- One of two pins on which a sheet-steel cabinet door swings through 100°.
- It passes, along one upright axis, through a door flange of 1.5 mm, a 1.6 mm nylon washer or gap, and a fixed lug of 4 mm. Flange and lug are powder coated, about 0.07 mm a face.
- Holes in door and lug: 6.3 mm.
- It goes in from above and must stay in when the door is lifted, yet come out for service without damage.
- The door weighs about 2 kg, with 522 mm between the pins. Someone may lean on its free edge, 225 mm from the axis, with 100 N.
- Dry workshop; 400 pins a year.

Leaning on the door puts only 100 x 225 / 522 = 43 N sideways on a pin. The holes therefore set the diameter: 6 mm, which turns freely in 6.3 mm even after plating.

A head 10 mm across and 2 mm thick rests on the upper sheet. Below, an E-clip in a 5 mm groove holds the pin and can be pulled off for service. The groove starts 7.7 mm under the head. The bare stack is 7.1 mm, so 0.6 mm remains for paint and free movement. The groove is 0.75 mm wide for a 0.7 mm clip, which still fits over 8 µm of zinc.

Behind the groove 2 mm of full diameter supports the clip, ending in a 0.5 mm chamfer to find the holes.

All of it is turned from free-cutting bar in one chucking, then tumbled and zinc plated.

The part in build123d (millimetres):

```python
"""Hinge pin, drawn upside down: z = 0 is the head's bearing face, and z runs toward the tip, which points down in the door."""

from build123d import *

LEAD_IN = 0.5
PIN_D = 6
PIN_GRIP = 7.7
PIN_L = 11
PIN_HEAD, PIN_GROOVE = (10, 2), (5, 0.75)  # groove for DIN 6799 size 5


def outline(points):
    """A polygon; a third number rounds that corner."""
    with BuildSketch() as sketch:
        Polygon(*[p[:2] for p in points], align=None)
        for x, y, radius in (p for p in points if len(p) == 3):
            fillet(sketch.vertices().sort_by_distance((x, y, 0))[0], radius)
    return sketch.sketch


def turned(points):
    """Revolves a half section (radius, z) about z."""
    revolve(Plane.XZ * outline(points), Axis.Z)


r, head, groove = PIN_D / 2, PIN_HEAD[0] / 2, PIN_GROOVE[0] / 2
with BuildPart() as pin:
    turned([(0, -PIN_HEAD[1]), (head, -PIN_HEAD[1]), (head, 0), (r, 0), (r, PIN_GRIP), (groove, PIN_GRIP), (groove, PIN_GRIP + PIN_GROOVE[1]),
            (r, PIN_GRIP + PIN_GROOVE[1]), (r, PIN_L - LEAD_IN), (r - LEAD_IN, PIN_L), (0, PIN_L)])

result = pin.part
```
